Inside a drone's left wing, a 0.75 mm plastic skin needs backing so that it doesn't buckle when bending strains it by 0.5%, or dent under 2.1 kPa of air load. This part fills the lower half of one bay, below the chord plane (z 0), and is glued to the skin, to a matching upper half and to two spar tubes. The bay runs from a fitting's face at y 1020 to a rib's face at y 1494, measured from the centreline.

Measured aft from the nose, the wing there spans x 1257 to 1761 inboard and x 1273 to 1728 outboard, with a NACA 2415 section, thickened evenly from nothing at the nose to 3.6 mm at the trailing edge. The tubes are 56 mm at x 1402 and 24 mm at x 1600, both centred at z 8. Thin leads wander between x 1450 and 1555 at about z 8. A round 22 mm connector comes up through the lower skin at x 1500, and stands 3 mm proud of the fitting's face. Keep it light; we build 40 a year.

The skin needs support everywhere, but solid foam would be mostly dead weight. I rout the part from a slab of closed-cell foam, from both sides: the wing's curve on one, hollows in the other.

Five hollows leave a 4 mm liner under the skin. Between them stand saddles for the two tubes and two 4 mm stringers at x 1472 and 1528. The widest hollow is about 114 mm, ahead of the main spar. I estimate that the backed skin buckles at 0.6% strain or more, which is still to be tested.

Each saddle is 0.6 of its tube's diameter wide, with a round bed and 0.15 mm for glue. The stringers' edges are cut down to z -5, so the leads can cross them.

The part stops 4 mm short of the fitting, which leaves 1 mm to the connector. It is also set back 2.5 mm behind the skin at the nose and 16 mm from the trailing edge, where beads of glue join the two skins.

The part in CadQuery (millimetres):

```python
"""Left boom bottom core."""

import math
import cadquery as cq

SIDES = (-1, 1)
BOND = 0.15
PLY = 6
LEAD_X, LEAD_SWEEP, TRAIL_X, TRAIL_SWEEP = 1222, 0.034, 1830, -0.068
WING_FOIL = (0.15, 0.02)  # thickness and camber: NACA 2415
SKIN = 0.75
EDGE = 1.8
BREAK_Y = 1500
SPAR_X, REAR_SPAR_X, SPAR_Z = 1402, 1600, 8
INNER_SPAR = (56, 2.8)
REAR_SPAR = (24, 1.8)
CORE_NOSE, CORE_TAIL, CORE_GAP = 2.5, 16, 4  # set back for the glue beads at both edges, and from the hardpoint
LINER, CELL_CORNER, CORE_LANDS, SADDLE = 4, 6, (14, 45), 0.6  # walls; fillets; solid at nose and trailing edge; share of a spar's width that it lies on
STRINGER, STRINGER_Z = 28, -5  # to each side of the harness, which passes between their edges
PLUG_X = 1500
HARDPOINT_T = 16
BOOM_Y = 1012


def solve(function, low, high):
    """Where the function passes through zero."""
    rising = function(high) > function(low)
    for _ in range(36):
        middle = (low + high) / 2
        low, high = (low, middle) if (function(middle) > 0) == rising else (middle, high)
    return middle


def steps(start, end, count):
    return [start + (end - start) * k / count for k in range(count + 1)]


def naca(u):
    """Height of the lower side of a four-digit section of chord 1."""
    s = u * u
    camber = s * (0.8 - s) / 0.16 if s < 0.4 else (0.2 + 0.8 * s - s * s) / 0.36
    return WING_FOIL[1] * camber - 5 * WING_FOIL[0] * (0.2969 * u - 0.126 * s - 0.3516 * s ** 2 + 0.2843 * s ** 3 - 0.1036 * s ** 4)


def wing_plan(y):
    """Leading and trailing edge."""
    return LEAD_X + LEAD_SWEEP * y, TRAIL_X + TRAIL_SWEEP * y


def surface(y, u):
    lead, trail = wing_plan(y)
    return complex(lead + (trail - lead) * u * u, (trail - lead) * naca(u) - EDGE * u * u)


def inset(station, u, wall):
    """The point of the station's section that lies a wall's thickness under the surface."""
    point, e = surface(station, u), 1e-4
    along = surface(station, u + e) - surface(station, u - e)
    inward = 1j * along / abs(along)
    slope = ((surface(station + e, u) - point) / inward).real / e
    return point + inward * wall * math.hypot(1, slope)


def xy(p):
    return p.real, p.imag


def at_y(y):
    """The plane of a rib: its x runs aft, its y up."""
    return cq.Workplane("XZ", origin=(0, y, 0))


def core_section(y):
    """The core's outer face at y, from the nose to the trailing edge, closed above the flat side."""
    depth, until = SKIN + BOND, wing_plan(y)[1] - 2
    last = solve(lambda u: inset(y, u, depth).real - until, 0.3, 1.02)
    skin = [xy(inset(y, u, depth)) for u in steps(0, last, 18)]
    return (
        at_y(y)
        .spline(skin, parameters=list(range(len(skin))))
        .lineTo(skin[-1][0], 5)
        .lineTo(skin[0][0], 5)
        .close()
        .val()
    )


def cell_section(front, rear, y):
    """A cell between its walls at y, with fillets along its floor."""
    depth = SKIN + BOND + LINER
    limits = [solve(lambda u: inset(y, u, depth + CELL_CORNER).real - x, 0.12, 1) for x in (front + CELL_CORNER, rear - CELL_CORNER)]
    floor = [inset(y, u, depth) for u in steps(*limits, 10)]

    def corner(k, way):
        centre = inset(y, limits[k], depth + CELL_CORNER)
        wall = centre + way * CELL_CORNER
        out = (wall + floor[k]) / 2 - centre
        return wall, centre + CELL_CORNER * out / abs(out)

    (ahead, ahead_middle), (behind, behind_middle) = corner(0, -1), corner(-1, 1)
    return (
        at_y(y)
        .moveTo(*xy(ahead))
        .threePointArc(xy(ahead_middle), xy(floor[0]))
        .spline([xy(p) for p in floor], parameters=list(range(len(floor))))
        .threePointArc(xy(behind_middle), xy(behind))
        .lineTo(behind.real, 20)
        .lineTo(ahead.real, 20)
        .close()
        .val()
    )


start, end = BOOM_Y + HARDPOINT_T / 2 + CORE_GAP, BREAK_Y - BOND - PLY - BOND
past = (start - 8, end + 8)
stringers = [PLUG_X + k * STRINGER for k in SIDES]


def walls(y):
    """The middle and the thickness of each wall."""
    lead, trail = wing_plan(y)
    return [
        (lead + CORE_LANDS[0], 0),
        (SPAR_X, SADDLE * INNER_SPAR[0]),
        *((x, LINER) for x in stringers),
        (REAR_SPAR_X, SADDLE * REAR_SPAR[0]),
        (trail - CORE_LANDS[1], 0),
    ]


def cells(y):
    """The hollows between walls."""
    return [cell_section(a + s / 2, b - t / 2, y) for (a, s), (b, t) in zip(walls(y), walls(y)[1:])]


# Seen from above
outline = (
    cq.Workplane("XY", origin=(0, 0, -BOND / 2))
    .polyline(
        [(wing_plan(y)[0] + SKIN + CORE_NOSE, y) for y in (end, start)]
        + [(wing_plan(y)[1] - CORE_TAIL, y) for y in (start, end)]
    )
    .close()
    .extrude(-60)
)

piece = cq.Workplane(obj=cq.Solid.makeLoft([core_section(start - 2), core_section(end + 2)], True)).intersect(outline)

for sections in zip(*(cells(y) for y in past)):
    piece = piece.cut(cq.Workplane(obj=cq.Solid.makeLoft(list(sections), True)))

# Beds of the spars
for x, d in ((SPAR_X, INNER_SPAR[0]), (REAR_SPAR_X, REAR_SPAR[0])):
    piece = piece.cut(at_y(past[1]).center(x, SPAR_Z).circle(d / 2 + BOND).extrude(past[1] - past[0]))

# Channels of the stringers
for x in stringers:
    piece = piece.cut(at_y(past[1]).center(x, STRINGER_Z + 20).rect(10, 40).extrude(past[1] - past[0]))

result = piece.mirror("XZ")
```
